The tilt actuator of a stair climber pushes on the front of the load's frame. This part seats its two pin lugs there, and must come off with hand tools. Datum: the actuator pin's axis and the middle between the lugs.
- The frame's front plate is 8 mm thick, its inner face 28 mm ahead of the pin. It has holes for two countersunk M8 screws at ±33 mm, level with the pin.
- The lugs are 6 mm plates with inner faces at ±17 mm, 34 mm high where they meet this part.
- The pin pushes forward with 15 kN, briefly 30 kN, and up to 11 kN of that acts upward, when the frame is tilted far back. Unladen it can pull back with 1 kN.
- The deck's underside is 21 mm above the pin; the front plate ends 32 mm below it.
- 200 pieces a year.

The big force presses this part against the front plate, so the screws only take the upward share and the small pull back. At 11 kN upward each screw bears 5.5 kN, or 150 N/mm² on its 36.6 mm², where class 8.8 allows some 380 in shear. Two M8 are plenty, and what they need is thread.

I make it a flat block of 10 mm S355, laser-cut, with both holes tapped right through. A 16 mm countersunk screw passes the 8 mm front plate and leaves 8 mm of thread, one diameter, with no loose nuts to hold.

It is 90 mm wide. The lugs' outer faces are at ±23 mm and the threads begin at ±29 mm, which leaves 6 mm for the weld between. It is 38 mm high, 2 mm more than the lugs at top and bottom, and it stays 2 mm under the deck. Those 2 mm are too narrow for a fillet round the lugs' ends, so the seams along their outer sides must do alone. With a throat of 3 mm and 28 mm of sound length each, the two carry the 11 kN upward at 65 N/mm², where some 240 are allowed. The pin lies 18 mm behind the seams, which alone couldn't bear the bending, but the 28 kN that then push forward press the lugs on the block: the whole force meets it 18 × 11 / 28 = 7 mm above the middle, and the lugs reach to 17 mm. So they must sit tight on the block before they are welded. The corners are rounded by 4 mm.

The model, in FreeCAD:

```python
"""Clevis base. The origin is the middle of the face that carries the lugs, 18 mm ahead of the pin's axis;
x runs across, y up, and z forward to the front plate."""

import FreeCAD as App
import Part
from FreeCAD import Vector

SIDES = (-1, 1)  # left, right
SLAB = 10
CLEVIS_SCREW_X = 33

width, height = 2 * CLEVIS_SCREW_X + 24, 38
slab = Part.makeBox(width, height, SLAB, Vector(-width / 2, -height / 2, 0))
corners = [e for e in slab.Edges if e.BoundBox.ZLength > SLAB / 2]
slab = slab.makeFillet(4, corners)

# M8, tapped through
CLEVIS_HOLES = [Part.makeCylinder(8 / 2, SLAB + 2, Vector(s * CLEVIS_SCREW_X, 0, -1)) for s in SIDES]

result = slab.cut(CLEVIS_HOLES)
Part.show(result)
```
